The belt between a motor and its strut runs in a pocket that is open on its underside. Cables 5 mm thick hang nearby and must not get into it. Design the lid. Distances are from the strut's axis, toward the motor.

- The pocket is 30 mm wide and ends, rounded, at 75 mm. On the strut's side it runs up to a flat face at 25 mm. The belt enters the strut through a window in that face, 25 mm wide, whose lower edge lies 3.5 mm below the surface round the pocket.
- The surface round it is 58 mm wide and ends at 92 mm. It has M2.5 threads at 44 mm, 22 mm to each side, and at 85 mm, 12 mm to each side.
- When the strut tilts, a fixed plate comes close below. Lid and screw heads may stand out by no more than 4 mm.
- The lid comes off whenever the belt is changed.
- High vacuum, 0 to 75 °C. No load but a stray touch.
- Yearly need: 120.

With 4 mm of height for lid and screw heads, a flat sheet is the simplest answer. At 1.5 mm, with low button heads about 1.4 mm high, it takes 2.9 mm. Stainless 304 needs no coating that could flake in vacuum. The sheet is laser-cut with its holes, then tumbled and passivated.

It runs from 26 to 90 mm and is 54 mm wide. The first edge stays 1 mm off the strut's flat face, so the lid drops in without binding, and the slit lets the pocket empty when the chamber is pumped. The belt's window reaches 2 mm below the lid, so the gap there is 2.2 mm, still too narrow for a 5 mm cable. The other edges lie 2 mm inside the surface that carries them, where they do not catch cables. The lid laps the pocket by 12 mm at the sides and 15 mm at the end. Four 2.9 mm holes match the threads, and the corners have a 3 mm radius.

The model, in CadQuery:

```python
"""Belt cover."""

import cadquery as cq

CLEAR = {2: 2.3, 2.5: 2.9, 3: 3.4, 4: 4.5, 5: 5.5, 8: 9}  # clearance holes
SUPPORT_CORNER = 3
COVER_X = (26, 90)
COVER_W = 54
COVER_T = 1.5
COVER_SCREW = 2.5
COVER_HOLES = [(x, side * y) for x, y in ((44, 22), (85, 12)) for side in (-1, 1)]

cover = (
    cq.Workplane("XY")
    .center(sum(COVER_X) / 2, 0)
    .rect(COVER_X[1] - COVER_X[0], COVER_W)
    .extrude(COVER_T)
    .edges("|Z")
    .fillet(SUPPORT_CORNER)
)
holes = cq.Workplane("XY").pushPoints(COVER_HOLES).circle(CLEAR[COVER_SCREW] / 2).extrude(COVER_T)

result = cover.cut(holes)
```
